An inspection ROV needs a float with at least 4.5 kg of net lift at 100 m depth. It sits on a flat deck (z = 0, x aft, y starboard).

- Clamped by 8 mm sleeves with 11.5 × 2 heads: 22 high at (-212,±197) (-167,±111) (167,±111) (223,±226) (-61,±81); 38 high at (4,±250) (-126,±10).
- Thruster jets rise through 104 mm deck holes at (±116,±165).
- Cross rib 12 × 254, 42 high, at x = 4. Post, 29 across, at (-61,0).
- Two 4 mm plates sunk in the top, undersides at z = 42 and 38. Half outlines, their corners rounded by 1.5 to 2 mm: (-33,20) (-29,26) (-29,108) (-32,121) (31,151) (15,94) (23,66) (23,18) (42,6); (-136,50) (-98,77) (-98,39) (-82,22).
- Keep clear: camera, x < -185 within |y| < 30; lamps, |y| > 242 ahead of x = -165; tether, x > 185 within |y| < 40.

Make 25 a year, within 600 × 600.

Lift at 100 m asks for rigid closed-cell foam; 150 kg/m³ stands 1 MPa. The outline covers about 0.218 m² at a mean height of 40 mm. Less four wells of 0.4 litres and the slots, that leaves about 6.7 litres, or 5.7 kg net.

At 25 a year I rout it from a block, from above in one set-up. So every pocket opens upward, and the wells narrow downward, from 124 mm at the crown to 104 mm at the deck. Epoxy paint then seals the cut cells.

Bow and stern are hollowed for the camera's view and the tether. The sides step inward near the bow to let the lamps in.

Foam creeps under a bolt head. The pockets' floors therefore lie 2 mm below the sleeves' tops, so that the sleeves carry the bolts' pull and their heads only hold the foam down. Sleeve holes are 9 mm; the plates' seats have 0.5 mm of play all round, and the rib's slot as much on either side.

CAD program (FreeCAD, mm):

```python
"""Float."""

import math

import FreeCAD as App
import Part
from FreeCAD import Vector

SIDES = (1, -1)  # starboard, port
FLOAT_OUTLINE = [(-180, 70, 150), (-276, 236, 10), (-155, 230, 8), (-148, 265, 8), (232, 256, 20), (254, 242, 12), (254, 203, 25), (178, 82, 150)]
FLOAT_HIGH = 45
CROWN_R, FLOAT_EDGE_R = 1500, 4
WELL_X, WELL_Y = 116, 165
WELL_MOUTH, WELL_THROAT, THROAT_HIGH = 124, 104, 4
WELLS = [(x * WELL_X, y * WELL_Y) for x in (-1, 1) for y in SIDES]
ROW_X, ROW_Y, ROW_D, BOSS_HOLE_D = -61, 81, 20, 30
BOLT_POCKET_D = 12
SPACER_HOLE = 9
SPACER_HEAD = (11.5, 2)
SHORT_SPACER, LONG_SPACER = 22, 38
RIB_X = 4
HORN_BOLTS = [(x, s * y) for x, y in ((-212, 197), (-167, 111), (167, 111), (223, 226)) for s in SIDES]
ROW_BOLTS = [(ROW_X, s * ROW_Y) for s in SIDES]
SIDE_BOLTS = [(RIB_X, s * 250) for s in SIDES]
LONG_PLATE = [(-33, 20, 2), (-29, 26, 2), (-29, 108, 2), (-32, 121, 1.5), (31, 151, 1.5), (15, 94, 2), (23, 66, 2), (23, 18, 2), (42, 6, 2)]
SHORT_PLATE = [(-136, 50, 1.5), (-98, 77, 1.5), (-98, 39, 2), (-82, 22, 1.5)]
SEAT_PLAY = 0.5
RIB_THICK = 12
RIB_HIGH = 42
RIB_LONG = 254
SHORT_SCREWS = [(-126, s * 10) for s in SIDES]


def rounded(corners):
    """A polygon whose corners (x, y, radius) are rounded."""
    points = [Vector(x, y, 0) for x, y, _ in corners]
    arcs = []
    for i, (x, y, radius) in enumerate(corners):
        corner = points[i]
        back = (points[i - 1] - corner).normalize()
        ahead = (points(i + 1) if callable(points) else points[(i + 1) % len(points)]) - corner
        ahead.normalize()
        half_angle = back.getAngle(ahead) / 2
        setback = radius / math.tan(half_angle)
        middle = (back + ahead).normalize() * (radius / math.sin(half_angle) - radius)
        arcs.append((corner + back * setback, corner + middle, corner + ahead * setback))
    edges = []
    for i, arc in enumerate(arcs):
        edges.append(Part.LineSegment(arcs[i - 1][2], arc[0]).toShape())
        edges.append(Part.Arc(*arc).toShape())
    return Part.Face(Part.Wire(edges))


def both_sides(half):
    """A whole outline from its starboard half, anticlockwise."""
    return [(x, -y, r) for x, y, r in half if y] + half[::-1]


def crown_z(x):
    return FLOAT_HIGH - CROWN_R + math.sqrt(CROWN_R ** 2 - x ** 2)


def well_r(z):
    return WELL_THROAT / 2 + (WELL_MOUTH - WELL_THROAT) / 2 * (z - THROAT_HIGH) / (crown_z(WELL_X) - THROAT_HIGH)


def plate_seat(half):
    return rounded(both_sides(half)).makeOffset2D(SEAT_PLAY)


BOLT_POCKETS = [(places, d, spacer - SPACER_HEAD[1]) for places, d, spacer in
                ((HORN_BOLTS, BOLT_POCKET_D, SHORT_SPACER), (ROW_BOLTS, ROW_D, SHORT_SPACER), (SIDE_BOLTS + SHORT_SCREWS, BOLT_POCKET_D, LONG_SPACER))]

part = rounded(both_sides(FLOAT_OUTLINE)).extrude(Vector(0, 0, FLOAT_HIGH + 1))
left, right = Vector(-300, -300, crown_z(300)), Vector(300, -300, crown_z(300))
crown = Part.Wire([
    Part.Arc(left, Vector(0, -300, FLOAT_HIGH), right).toShape(),
    *Part.makePolygon([right, Vector(300, -300, -1), Vector(-300, -300, -1), left]).Edges,
])
part = part.common(Part.Face(crown).extrude(Vector(0, 600, 0)))
top = max(part.Faces, key=lambda f: f.CenterOfMass.z)
part = part.makeFillet(FLOAT_EDGE_R, top.Edges)

# thruster wells: a cone that narrows to the throat
for x, y in WELLS:
    part = part.cut(Part.makeCylinder(WELL_THROAT / 2, THROAT_HIGH, Vector(x, y, 0)))
    part = part.cut(Part.makeCone(WELL_THROAT / 2, well_r(FLOAT_HIGH), FLOAT_HIGH - THROAT_HIGH, Vector(x, y, THROAT_HIGH)))

# level seats of the top plates, and the slot of the cross rib
for half, floor in ((LONG_PLATE, RIB_HIGH), (SHORT_PLATE, LONG_SPACER)):
    part = part.cut(plate_seat(half).extrude(Vector(0, 0, FLOAT_HIGH)).translated(Vector(0, 0, floor)))

slot_r, slot_y = RIB_THICK / 2 + SEAT_PLAY, RIB_LONG / 2
a, b = Vector(RIB_X + slot_r, -slot_y, 0), Vector(RIB_X + slot_r, slot_y, 0)
c, d = Vector(RIB_X - slot_r, slot_y, 0), Vector(RIB_X - slot_r, -slot_y, 0)
slot = Part.Wire([
    Part.LineSegment(a, b).toShape(),
    Part.Arc(b, Vector(RIB_X, slot_y + slot_r, 0), c).toShape(),
    Part.LineSegment(c, d).toShape(),
    Part.Arc(d, Vector(RIB_X, -slot_y - slot_r, 0), a).toShape(),
])
part = part.cut(Part.Face(slot).extrude(Vector(0, 0, FLOAT_HIGH + 1)))
part = part.cut(Part.makeCylinder(BOSS_HOLE_D / 2, FLOAT_HIGH + 1, Vector(ROW_X, 0, 0)))
for x, y in HORN_BOLTS + ROW_BOLTS + SIDE_BOLTS + SHORT_SCREWS:
    part = part.cut(Part.makeCylinder(SPACER_HOLE / 2, FLOAT_HIGH + 1, Vector(x, y, 0)))
for places, d, floor in BOLT_POCKETS:
    for x, y in places:
        part = part.cut(Part.makeCylinder(d / 2, FLOAT_HIGH, Vector(x, y, floor)))

result = part.removeSplitter()
Part.show(result)
```
